The front of a mower's stereo camera head needs a cover that frames two lenses and a lamp. Datum: middle of the lower edge of the housing's front rim; x sideways, y up, z forward.

- The rim is 116 mm wide and 33 high with rounded corners, its wall 2.5 thick. Behind the lug it is thickened up to y 5.5, over a width of 40.
- A lug on the rim stands 3 mm forward. It is 36 mm wide at y 0 and 26 at y 4.
- Lens barrels 14 mm across stand at (±45, 17) and reach z 2.4. Their view must stay free.
- The lamp, 23.6 x 9.6 mm with rounded corners, sits at (0, 17) and reaches z 2.8.
- The camera module is screwed to the housing, its board 16.4 mm behind the rim. Only its barrels and lamp reach this part, and they are bonded into its openings.
- Twigs strike it; rain and hose water run over it.
- Stray light must not pass between lamp and lenses.
- 60,000 a year.

Twigs hit this face first, and light must not leak through it, so I mould it in black polycarbonate, which is tough and bonds well.

It is 3 mm thick. That puts its front 0.6 mm ahead of the lenses and 0.2 ahead of the lamp, so a branch slides over the frame and not over the glass. The outline stays 0.6 mm inside the housing's, which leaves about 1.9 mm of the rim as a bonding land, or 1.35 above the notch, and its edge slopes back at 20 degrees.

A notch with 0.15 mm of room fits round the housing's lug. The lens holes have only 0.1 mm round the barrels, so it is they that locate the part while the glue sets. The lens holes start at 14.2 mm and flare at 15 degrees, which keeps their edges out of the view. The lamp's window is 24 x 10 mm and flares by 5 degrees. Black glue must fill the gaps all round, 0.1 mm at the barrels and 0.2 at the lamp, or water and stray light get through. Lens holes and window widen forwards, so they release from a plain two-part mould. The notch's walls would drag in it if they were straight, so they widen forwards too, by 1 degree, which opens the notch by only 0.05 mm a side at the front.

The part in CadQuery (millimetres):

```python
"""Camera face."""

import cadquery as cq

DRAFT = 1
SIDES = (1, -1)  # left, right
HEAD_SECTION = [(27, 0, 20), (57, 7, 8), (58, 27, 6), (24, 33, 40)]
LENS_X = 45
LENS_Y = 17
HEAD_CHIN = [(18, 0, 0), (13, 4, 1)]


def both(half):
    """The whole outline from its left half."""
    return [*half, *((-x, y, r) for x, y, r in reversed(half))]


def outline(corners, inset=0):
    """A wire through corners (x, y, radius), moved in by inset."""
    wire = cq.Wire.makePolygon([cq.Vector(x, y, 0) for x, y, _ in corners], close=True)
    for x, y, r in corners:
        if r:
            corner = [v for v in wire.Vertices() if (v.Center() - cq.Vector(x, y, 0)).Length < 1e-4]
            wire = wire.fillet2D(r, corner)
    return wire.offset2D(-inset)[0]


head = cq.Workplane("XY").add(outline(both(HEAD_SECTION), 0.6)).toPending().extrude(3, taper=20)
chin = cq.Workplane("XY").add(outline(both(HEAD_CHIN), -0.15)).toPending().extrude(3, taper=-DRAFT)
lenses = (
    cq.Workplane("XY")
    .pushPoints([(side * LENS_X, LENS_Y) for side in SIDES])
    .circle(14.2 / 2)
    .extrude(3, taper=-15)
)
window = (
    cq.Workplane("XY", origin=(0, LENS_Y, 0))
    .placeSketch(cq.Sketch().rect(24, 10).vertices().fillet(4))
    .extrude(3, taper=-5)
)

result = head.cut(chin).cut(lenses).cut(window)
```
